Design the base of a pressure gauge's movement, which lies on a flat brass land; positions are (right, up) in mm from the pointer's axis, seen from the dial. It supports 1.16 mm pivots at (0, 0) and (14.1, -5.1), takes 1.9 mm pillar necks, 0.8 mm long, at (-10.6, -2.8) and (15.0, 0.5), meets M1.6 tapped holes in the land at (±4.5, -10), and anchors a hairspring's 0.1 x 0.4 mm end, which runs upward at x = -7 as far as y = 5.5, centred 2.2 mm ahead of the land. A wall rises from the land at y = -12.8, the sensing tube curves round at 18.8 mm radius, and fitting the pointer pushes a 2.03 mm shoulder against the plate at (0, 0) with 120 N, where the land has a 2 mm relief; 200,000 a year.

One flat part can hold bearings, pillars and screws, and a bent tab adds the spring's anchor. I blank it from 0.8 mm brass, matching the pillar necks.

The bearings are 1.2 mm, 0.04 mm over the pivots. They are drilled in a jig that locates on the 2 mm pillar holes, because they must line up with the bearings at the pivots' other ends. The screw holes are 1.8 mm.

The outline runs 2.5 mm outside the outermost hole centres and a corner beside the tab. It therefore ends 17.5 mm from the axis, within the tube's 18.8 mm, and 0.3 mm short of the wall.

The tab is 3.2 mm wide and stands up at y = 3.8, across the spring's end. The wire lies in a slot that is staked shut on it, so no solder comes near the spring.

The pointer's push bears on 2.1 mm² round the hole: 120 / 2.1 = 57 MPa. The land behind keeps the plate from bending.

The part in FreeCAD (millimetres):

```python
"""Rear plate, drawn with the tab's slot already staked shut on the hairspring's leg.

Before staking, the slot is open to the tab's free end and wider than the wire, so that the leg drops in.
"""

import math

import FreeCAD as App
import Part
from FreeCAD import Vector

SMALL_SCREW_HOLE = 1.8
LAND_Z = 10.7
PLATE_SCREWS = [Vector(-4.5, -10, 0), Vector(4.5, -10, 0)]
MODULE = 0.3
PINION_TEETH = 10
WHEEL_TEETH = 90
ARBOR_ANGLE = -20
PLATE_T = 0.8
PLATE_RIM = 2.5
PIVOT_HOLE = 1.2
PILLAR_HOLE = 2
ANCHOR_R, TAB_Y, TAB_W, TAB_H, TAB_R = 7, 3.8, 3.2, 3, 0.7  # the tab that is staked over the hairspring's outer end
HAIR_T = 0.1
HAIR_W = 0.4
HAIR_Z = 12.9


def polar(radius, angle):
    a = math.radians(angle)
    return Vector(radius * math.cos(a), radius * math.sin(a), 0)


CENTRES = MODULE * (PINION_TEETH + WHEEL_TEETH) / 2
ARBOR_AT = polar(CENTRES, ARBOR_ANGLE)
PILLARS_AT = [polar(11, 195), polar(CENTRES, ARBOR_ANGLE + 22)]
REAR_CORNERS = [PILLARS_AT[0], *PLATE_SCREWS, ARBOR_AT, PILLARS_AT[1], Vector(-ANCHOR_R - TAB_W / 2, 0, 0)]


def plate_outline(corners):
    outline = Part.Face(Part.makePolygon([*corners, corners[0]]))
    return outline.makeOffset2D(PLATE_RIM)


def plate(corners, screws=()):
    """A movement plate with a rim round its corners, two bearings and two pillar holes."""
    piece = plate_outline(corners).extrude(Vector(0, 0, PLATE_T))
    holes = [Part.makeCylinder(PIVOT_HOLE / 2, PLATE_T, place) for place in (Vector(0, 0, 0), ARBOR_AT)]
    holes += [Part.makeCylinder(PILLAR_HOLE / 2, PLATE_T, place) for place in PILLARS_AT]
    holes += [Part.makeCylinder(SMALL_SCREW_HOLE / 2, PLATE_T, place) for place in screws]
    return piece.cut(holes)


def tab_profile(height):
    """The tab's L-shaped section, with its bend rounded inside and outside about one centre."""
    x = -ANCHOR_R - TAB_W / 2
    outer_r = TAB_R + PLATE_T
    bend_y, bend_z = TAB_Y - TAB_R, PLATE_T + TAB_R
    k = math.sqrt(0.5)

    def at(y, z):
        return Vector(x, y, z)

    return Part.Face(Part.Wire([
        Part.makeLine(at(0, 0), at(bend_y, 0)),
        Part.Arc(at(bend_y, 0), at(bend_y + outer_r * k, bend_z - outer_r * k), at(TAB_Y + PLATE_T, bend_z)).toShape(),
        Part.makeLine(at(TAB_Y + PLATE_T, bend_z), at(TAB_Y + PLATE_T, height)),
        Part.makeLine(at(TAB_Y + PLATE_T, height), at(TAB_Y, height)),
        Part.makeLine(at(TAB_Y, height), at(TAB_Y, bend_z)),
        Part.Arc(at(TAB_Y, bend_z), at(bend_y + TAB_R * k, bend_z - TAB_R * k), at(bend_y, PLATE_T)).toShape(),
        Part.makeLine(at(bend_y, PLATE_T), at(0, PLATE_T)),
        Part.makeLine(at(0, PLATE_T), at(0, 0)),
    ]))


tab_h = TAB_H
slot = (HAIR_T, HAIR_W)

rear = plate(REAR_CORNERS, PLATE_SCREWS)
tab = tab_profile(tab_h).extrude(Vector(TAB_W, 0, 0))
rear = rear.fuse(tab).removeSplitter()
rear = rear.cut(Part.makeBox(slot[0], PLATE_T, slot[1],
                             Vector(-ANCHOR_R - slot[0] / 2, TAB_Y, HAIR_Z - HAIR_W / 2 - LAND_Z)))

result = rear
Part.show(result)
```
